A see-through wall closes the rear of a small teaching robot and must lift out once the module on top is off and the cables through it are unplugged. It stands between two posts whose facing sides are 150 mm apart, and on a beam; all have slots 3.2 mm wide and 2.8 mm deep. Heights are from the ground: beam top 35 mm, post tops 135 mm, underside of the module 138 mm between its 10 mm square seats on the posts. Blocks without slots fill the corners up to 35 mm. Two motor ribbons pass through at the middle, each with a 12.3 x 7.3 mm plug already fitted, and a motor cover hides that spot up to 55 mm. A sensor's lead comes in 52.5 mm to the right of the middle, no lower than 125 mm, and is laid in with the wall in place. Make 50 a year.

The wall is 3 mm clear acrylic, laser-cut, to suit the 3.2 mm slots. The sheet must be extruded, which stays within about 3.15 mm; cast sheet sold as 3 mm can be too thick to enter. At 155 mm wide it enters each post by 2.5 mm. Its foot rests on the bottom of the beam's slot, 32.2 mm above the ground, and its top edge is at 137.5 mm, 0.5 mm below the module. At 138 mm there would be no gap, and a wall cut slightly tall would lift the module off its seats. Under the module the wall can rise by only 0.5 mm, so it stays in the beam's slot. Corner notches of 5 mm radius clear the blocks below and the module's seats above.

The ribbons' opening is 15 x 10 mm, so the plugs go through one after the other. It lies from 41.5 to 51.5 mm, above the beam and behind the cover. Its corners have a 2 mm radius, since acrylic cracks from sharp ones.

The sensor's lead gets a slot 6 mm wide and 12.5 mm deep, open at the top edge, so it can be laid in without threading a plug.

The model, in FreeCAD:

```python
"""Back wall, drawn as seen from inside the robot: what lies to the right from behind has a negative x. z = 0 is the outer face."""

import FreeCAD as App
import Part
from FreeCAD import Vector

WHEEL_D = 60
AXLE_Z = WHEEL_D / 2
BEAM = 10
SLOT_DEPTH = 2.8
SHEET, PLATE_W, NOTCH_R = 3, 155, 5
WALL_FOOT, WALL_TOP = AXLE_Z + BEAM / 2 - SLOT_DEPTH, 137.5  # the top stays 0.5 below the module
LIDAR_SLOT_W = 6
BACK_SLOT = (-52.5, 125)
CABLE_HOLE, CABLE_HOLE_Z = (15, 10), 46.5  # behind the motor covers; a ribbon's plug passes through
WINDOW_R = 2


def notched_blank(height, middle):
    """A plate that sits in the slots at its sides and foot; its notches clear the corner blocks and the module's seats."""
    blank = Part.makeBox(PLATE_W, height, SHEET, Vector(-PLATE_W / 2, middle - height / 2, 0))
    notches = [
        Part.makeCylinder(NOTCH_R, SHEET, Vector(x, y, 0))
        for x in (-PLATE_W / 2, PLATE_W / 2)
        for y in (middle - height / 2, middle + height / 2)
    ]
    return blank.cut(notches)


def wall_blank():
    """The y of a wall is the height over the floor."""
    return notched_blank(WALL_TOP - WALL_FOOT, (WALL_TOP + WALL_FOOT) / 2)


def cable_openings(slot):
    """The lidar lead's slot in the top edge, and the motor leads' opening."""
    x, bottom = slot
    r = LIDAR_SLOT_W / 2
    top_left, top_right = Vector(x - r, WALL_TOP + r, 0), Vector(x + r, WALL_TOP + r, 0)
    left, right = Vector(x - r, bottom + r, 0), Vector(x + r, bottom + r, 0)
    outline = Part.Wire([
        Part.LineSegment(top_left, left).toShape(),
        Part.Arc(left, Vector(x, bottom, 0), right).toShape(),
        Part.LineSegment(right, top_right).toShape(),
        Part.LineSegment(top_right, top_left).toShape(),
    ])
    lidar_slot = Part.Face(outline).extrude(Vector(0, 0, SHEET))

    width, height = CABLE_HOLE
    cable_hole = Part.makeBox(width, height, SHEET, Vector(-width / 2, CABLE_HOLE_Z - height / 2, 0))
    corners = [e for e in cable_hole.Edges if abs(e.CenterOfMass.z - SHEET / 2) < 0.01]
    cable_hole = cable_hole.makeFillet(WINDOW_R, corners)
    return [lidar_slot, cable_hole]


wall = wall_blank().cut(cable_openings(BACK_SLOT))

result = wall
Part.show(result)
```
